Holder for the front lens of an oil immersion objective. It is the first thing to hit a slide. All heights are behind its tip face.

- Lens: 5.1 mm front diameter, from 0.04 to 0.51; a ground cone from there to 9.1 mm at 2.11; ball-shaped behind. The joint must be oil-tight.
- Barrel: 20.00 mm bore; ledge at 8.3 with an 18.8 mm hole. The lens must be central in the bore within 0.005 mm.
- A loose spacer presses forward at 10.1.
- Next lens holder: 16 mm neck reaching forward to 6.7.
- Outer cap: 8.2 mm hole to 0.8, then widening evenly to 20 mm at 4.2. No contact, except through the cement that seals the gap round the tip against oil.
- Load: 50 N on the tip, never on the glass.
- Immersion oil, ethanol, lens paper.
- 3,000 a year.

The tip is wetted and wiped for life, and the flange has to be cut after the lens is in. Nickel silver suits both, because it needs no plating. The cell is turned, and painted black inside.

The lens beds on a matching cone behind a 5.2 mm hole. The 8 mm tip face stands 0.04 mm ahead of the glass, and 50 N over its 29 mm² is a pressure of 1.7 MPa. The thin cone behind it bends under this load, which is to be tested.

Behind the tip the outside follows the cap's inner cone, 0.13 mm clear of it, to an 18.5 mm neck. The 16.5 mm bore clears the next holder by 0.25 mm and leaves a 1 mm wall.

A 1.8 mm long flange lies flat on the ledge. Once the lens is cemented, the flange is turned true to the lens's axis and 0.004 mm smaller than the measured bore of its own barrel (19.996 mm for a bore of 20.000 mm), so play puts the lens at most 0.002 mm off centre.

The model, in CadQuery:

```python
"""Front cell. Its origin is in the tip face, and heights behind the tip are negative.

Only TIP_Z and LEDGE_Z are measured otherwise: forward from the rear end of the objective's mounting thread.
"""

import cadquery as cq

MOUNT_L = 5
TIP_Z = MOUNT_L + 59.7
CELL_PLAY = 0.004
CEMENT = 0.1
CLEAR = 0.2
BREAK = 0.15
CELL_D = 20
LEDGE_Z = 56.4
GLASS_D = 5.2
TIP_D = 8
CAP_BORE = 20
HOLE_L = 0.8
INNER_CONE_L = 3.4
FRONT_NECK_D = 18.5
FRONT_BORE = 16.5
FRONT_WALL = 1.1
FLANGE_L = 1.8
BALL_D, BALL_LAND, FLANK_SLOPE = 9.1, 0.55, 0.8  # the front lens's ground flank
STOP_L = 0.4
CAP_HOLE = TIP_D + CLEAR


def under_cap(d):
    return d, -HOLE_L - BREAK - INNER_CONE_L * (d - CAP_HOLE) / (CAP_BORE - CAP_HOLE)


def flank(d):
    """The cone on which the front lens beds."""
    return d, -BALL_LAND - FLANK_SLOPE * (d - GLASS_D) / 2


def land(d, front, rear):
    """The outside of a cell, chamfered at both ends."""
    return [(d - 2 * BREAK, front), (d, front - BREAK), (d, rear + BREAK), (d - 2 * BREAK, rear)]


FIT_D, FLANGE, BALL_SEAT = CELL_D - CELL_PLAY, LEDGE_Z - TIP_Z, flank(BALL_D + CEMENT)
FRONT_CELL_NOSE = [(TIP_D, 0), under_cap(TIP_D), under_cap(FRONT_NECK_D), (FRONT_NECK_D, FLANGE)]
FRONT_CELL_OUTSIDE = FRONT_CELL_NOSE + land(FIT_D, FLANGE, FLANGE - FLANGE_L)
FRONT_CELL_INSIDE = [
    (GLASS_D, 0), flank(GLASS_D), BALL_SEAT, (BALL_SEAT[0], BALL_SEAT[1] - STOP_L),
    (FRONT_BORE, under_cap(FRONT_BORE)[1] - FRONT_WALL), (FRONT_BORE, FLANGE - FLANGE_L)]
outside = FRONT_CELL_OUTSIDE
inside = FRONT_CELL_INSIDE

result = (
    cq.Workplane("XZ")
    .polyline([(d / 2, z) for d, z in outside + inside[::-1]])
    .close()
    .revolve(360, (0, 0, 0), (0, 1, 0))
)
```
